- Fixes a small gear motor behind a finger drive in a prosthetic hand, and stops the drive's lead screw when that is pushed backward.
- Datum: the screw's axis.
- Gearbox: face 12 × 10 mm, a round boss 4 mm across and 0.8 mm high, two M1.6 threads 4.5 mm either side of the axis.
- Housing in front: two M2 threads, 3.3 mm either side and 7.4 mm below the axis.
- Lead screw: a 5.6 mm nose, 0.15 mm in front of the part. If the motor runs at full current against its end stop, the nose presses on it with 390 N.
- Room: a floor 10 mm below the axis; the next drive is 19.5 mm to the side.
- 800 a year.

All the fixing is on one side, so a backward push bends this plate about its two M2 screws. With 390 N at 7.4 mm, the section through those holes sees 390 × 7.4 / (8.4 × 2² / 6), about 515 MPa at 2 mm thickness. Ordinary soft stainless would stay bent. Hard 301 strip doesn't, and it needs no coating.

A flat plate with five holes is a plain laser job, tumbled afterwards to take off the edge. The outline is 12.8 mm wide, just over the gearbox, and runs from 5 mm above the axis to 9.8 mm below it, which stops short of the floor.

The middle hole is 4.2 mm. It clears the gearbox boss yet is smaller than the 5.6 mm nose, so the nose lands on steel and the push never reaches the gearbox. The motor's screw holes are 1.8 mm and the housing's 2.2 mm.

CAD program (CadQuery, mm):

```python
"""Motor plate. The screw's axis is z, and y points down, toward the floor. The gearbox lies against z = 0, the housing against the other face."""

import cadquery as cq

CLEAR = {1.6: 1.8, 2: 2.4, 2.5: 2.9, 3: 3.4, 4: 4.5, 5: 5.5, 6: 6.6}  # ISO 273 medium
MOTOR_H = 10
MOTOR_SCREWS = 9
MOTOR_PLATE_T, MOTOR_PLATE_W, MOTOR_PLATE_SCREWS, MOTOR_PLATE_END = 2, 12.8, (3.3, 7.4), 9.8

MOTOR_PLATE_HOLES = [(side * MOTOR_PLATE_SCREWS[0], MOTOR_PLATE_SCREWS[1]) for side in (-1, 1)]
GEARBOX_HOLES = [(side * MOTOR_SCREWS / 2, 0) for side in (-1, 1)]
PLATE_SCREW_HOLE = 2.2
PILOT_HOLE = 4.2


def make_motor_plate():
    plate = (
        cq.Workplane("XY")
        .box(MOTOR_PLATE_W, MOTOR_H / 2 + MOTOR_PLATE_END, MOTOR_PLATE_T, centered=(True, False, False))
        .translate((0, -MOTOR_H / 2, 0))
        .edges("|Z")
        .fillet(2)
    )
    for spots, d in (([(0, 0)], PILOT_HOLE), (GEARBOX_HOLES, CLEAR[1.6]), (MOTOR_PLATE_HOLES, PLATE_SCREW_HOLE)):
        plate = plate.faces(">Z").workplane(origin=(0, 0, 0)).pushPoints(spots).hole(d)
    return plate


result = make_motor_plate()
```
